A patrol robot must not drive off a kerb or a dock edge. At each corner a small distance sensor looks down at the road outside the wheels; this part holds it under the frame.

1. The frame rail above is a steel tube 30 mm wide with 3 mm corner radii. Heights count from its underside, distances outward from its centre line.
2. The sensor looks along a vertical plane that stands at 40 degrees to the rail, and dips 31 degrees below level.
3. Sensor: 40 × 24 × 16 mm, 30 g. Its middle lies 54 mm below the rail and 42 mm outward, measured in that plane.
4. It has two holes for M4 screws, 28 mm apart along its line of sight. The screws are 20 mm long and pass through its 16 mm.
5. Its aim must survive road jolts of 10 g, in spray.
6. Make 480 a year, for left and right corners.

All the angles can lie in one flat plate if the plate itself stands in the plane of sight. The dip is then cut into the outline and the 40 degrees are set when it is welded, so nothing is bent, and one shape serves all four corners because the sensor can sit on either face.

The plate is 3 mm S235, laser-cut, and welds straight to the rail. Its top edge is 30 mm long. Turned by 40 degrees to the rail it reaches less than 11 mm to each side of the centre line, and so stays on the tube's flat underside, clear of the corner radii.

The lower end follows three corners of the sensor, with 3 mm radii. Two M4 threads, 28 mm apart, lie on the 31 degree line. The screws leave 4 mm beyond the sensor, enough to fill the plate's thickness. A 10 g jolt is only 3 N, so stiffness is no concern.

The model, in CadQuery:

```python
"""Drop bracket. Flat, with x outward from the rail's centre line and y the height above the road; its top edge, at y = 220, is welded under a rail."""

import cadquery as cq

TUBE = 30
RAIL_Z = 220
BEAM_T = 3.04
DROP_SENSOR = (40, 24, 16)
DROP_SCREWS = 28
DROP_DIP = 31
DROP_AT = (42, 166)
SIDES = (-1, 1)

DROP_HOLES = [(s * DROP_SCREWS / 2, 0) for s in SIDES]
DROP_SEAT = cq.Location((*DROP_AT, 0), (0, 0, 1), -DROP_DIP)

lower = [
    (DROP_SEAT * cq.Location((x * DROP_SENSOR[0] / 2, y * DROP_SENSOR[1] / 2, 0))).toTuple()[0][:2]
    for x, y in ((-1, -1), (1, -1), (1, 1))
]
bracket = (
    cq.Workplane("XY")
    .polyline([(TUBE / 2, RAIL_Z), (-TUBE / 2, RAIL_Z), *lower])
    .close()
    .extrude(BEAM_T)
    .edges("|Z and (not >Y)")
    .fillet(3)
)
holes = cq.Workplane(cq.Plane(DROP_SEAT)).pushPoints(DROP_HOLES).circle(4 / 2).extrude(BEAM_T)

result = bracket.cut(holes)
```
